This pipe takes water from a turning swivel and leads it sideways. Datum: where its vertical and level axes cross.

- Below, the swivel's aluminium spigot ends 86 mm under the datum: bore 62 mm, outside 74.8 mm. It is joined first, and then finished on a lathe that swings 350 mm, turning about the vertical axis.
- Sideways, the next pipe starts at 118 mm: bore 62, outside 72 mm.
- A pressure gauge with a G1/4 thread stands upright at 95 mm, seated 42 mm above the axis.
- At 74 mm a 20 mm hole, pointing aft and 35 degrees up, takes a sprinkler's boss.
- A lifting lug at 54 mm on top, and a shaft support at 93 mm underneath, are joined on.

Water at 8 bar, 13 m/s. The jet bends the lower end with 220 N m, and the far end with 190 N m plus 300 N m of twist. 60 a year.

The level run leaves little length for the turn, so the bend has a 62 mm radius on a 72 mm pipe. Ordinary tube bending can't do that. At 60 a year a sand casting can, and A356 welds to the aluminium neighbours.

The centreline lies in one plane, with the gauge's boss in it too, so the mould parts there and a single core forms the 62 mm bore. Both ends match the bores next to them, and the water sees no step.

The wall is 5 mm. At the far end bending gives 11.5 MPa and twist 9 MPa, about 20 MPa together, so the casting has plenty in hand for the welds.

The gauge's boss is 24 mm across, blended with a 3 mm fillet and tapped through. The sprinkler's hole is drilled, which keeps a slanting boss out of the pattern. On the lathe the piece swings 247 mm.

CAD program (CadQuery, mm):

```python
"""Riser. The origin is the datum; x runs along the level pipe, y is up and z points aft, so RIGHT, which is +y, points up here."""

import math
import cadquery as cq

SWIVEL_Z = 536
LOOP_D = 72
LOOP_R = 62
LOOP_Z = 712
LOOP_SEAM = 118
LOOP_BORE = 62  # one bore from the base flange through both swivels to the nozzle's collar
GAUGE_V = 95
SPRINKLER_V = 74
SPRINKLER_ANGLE = 35
G14 = 13.16
SPIGOT_END = 90
SPRINKLER_WAY = cq.Vector(0, math.sin(math.radians(SPRINKLER_ANGLE)), math.cos(math.radians(SPRINKLER_ANGLE)))


def riser_body(d, more=0):
    foot = SWIVEL_Z + SPIGOT_END - LOOP_Z - more
    path = (
        cq.Workplane("XY")
        .moveTo(0, foot)
        .lineTo(0, -LOOP_R)
        .tangentArcPoint((LOOP_R, 0), relative=False)
        .lineTo(LOOP_SEAM + more, 0)
    )
    return cq.Workplane("XZ", origin=(0, foot, 0)).circle(d / 2).sweep(path)


gauge_boss = cq.Workplane("XZ", origin=(GAUGE_V, 20, 0)).circle(12).extrude(-22)
gauge_hole = cq.Workplane("XZ", origin=(GAUGE_V, 42, 0)).circle(G14 / 2).extrude(12)
sprinkler_hole = (
    cq.Workplane(cq.Plane(cq.Vector(SPRINKLER_V, 0, 0) + SPRINKLER_WAY * (LOOP_D / 2 + 1), (1, 0, 0), SPRINKLER_WAY * -1))
    .circle(10)
    .extrude(14)
)

riser = (
    riser_body(LOOP_D)
    .union(gauge_boss)
    .edges(cq.selectors.BoxSelector((GAUGE_V - 15, 30, -15), (GAUGE_V + 15, 40, 15), boundingbox=True))
    .fillet(3)
    .cut(riser_body(LOOP_BORE, 1))
    .cut(gauge_hole)
    .cut(sprinkler_hole)
)

result = riser
```
